Each rotor guard on this multirotor is an octagonal cage with a hoop at top and bottom. A hoop is made in two halves; this is the half away from the craft. Datum: the rotor axis, in the hoop's own plane.

- Sides of the octagon lie 835 mm from the axis, measured to the tube's middle.
- The other half is 20 mm tube; the two join end to end at (0, ±835).
- Uprights and spokes meet the hoop at its four corners, at ±22.5° and ±67.5°, and are welded there. They are notched to suit it.
- Blade tips turn at 736.5 mm radius and need at least 75 mm of free space.
- Load: a bystander's push of 200 N halfway between two uprights, which stand 687 mm apart.
- It stays outdoors and is painted after welding.
- 320 a year.

The other half fixes the outside at 20 mm, and welding rules the strength: 6061 keeps only about 115 MPa beside a weld. The tube runs on past the uprights, so a 200 N push bends it with roughly 0.17 × 200 × 0.687 = 23 N m. With a 1 mm wall the section is 270 mm³ and the stress 86 MPa. That holds, even at the butt weld in the middle of a side, so I take no thicker wall.

One length of about 2.75 m gets four 45° bends in a single plane, all at 80 mm radius, four times the tube's diameter. One bend setting makes the whole part. The inside of the tube stays 88 mm clear of the blade tips.

Once both ends are welded the hoop is shut, and hot air would blow through the last bead. A 2.5 mm vent, 40 mm from one end and on the underside, lets it out.

The part in FreeCAD (millimetres):

```python
"""Hoop half."""

import math
import FreeCAD as App
import Part
from FreeCAD import Vector

Z = Vector(0, 0, 1)
CAGE_FLAT = 835
HOOP_D = 20
HOOP_WALL = 1
HOOP_BEND = 80
HALF_FACE = math.radians(22.5)
WELD_VENT = 2.5


def on_circle(pcd, count=4, start=45):
    return [(pcd / 2 * math.cos(a), pcd / 2 * math.sin(a)) for a in (math.radians(start + 360 * k / count) for k in range(count))]


def fillet_polyline(corners, radius):
    """Wire through the corners, each 45 degree bend rounded to the radius."""
    trim = radius * math.tan(HALF_FACE)
    edges = []
    start = corners[0]
    for before, corner, after in zip(corners, corners[1:], corners[2:]):
        a = corner + (before - corner).normalize() * trim
        b = corner + (after - corner).normalize() * trim
        inward = ((a + b) * 0.5 - corner).normalize()
        mid = corner + inward * (radius / math.cos(HALF_FACE) - radius)
        edges.append(Part.LineSegment(start, a).toShape())
        edges.append(Part.Arc(a, mid, b).toShape())
        start = b
    edges.append(Part.LineSegment(start, corners[-1]).toShape())
    return Part.Wire(edges)


HOOP_PATH = [Vector(0, -CAGE_FLAT, 0), *[Vector(x, y, 0) for x, y in on_circle(2 * CAGE_FLAT / math.cos(HALF_FACE), 8, -67.5)[:4]], Vector(0, CAGE_FLAT, 0)]
d = HOOP_D
wall = HOOP_WALL
corners = HOOP_PATH
radius = HOOP_BEND

path = fillet_polyline(corners, radius)
along = corners[1] - corners[0]
outer = Part.Wire(Part.makeCircle(d / 2, corners[0], along))
inner = Part.Wire(Part.makeCircle(d / 2 - wall, corners[0], along))
part = path.makePipeShell([outer], True, False).cut(path.makePipeShell([inner], True, False))

HOOP_VENT = Part.makeCylinder(WELD_VENT / 2, 3, Vector(40, -CAGE_FLAT, -HOOP_D / 2), Z)
part = part.cut(HOOP_VENT)

result = part
Part.show(result)
```
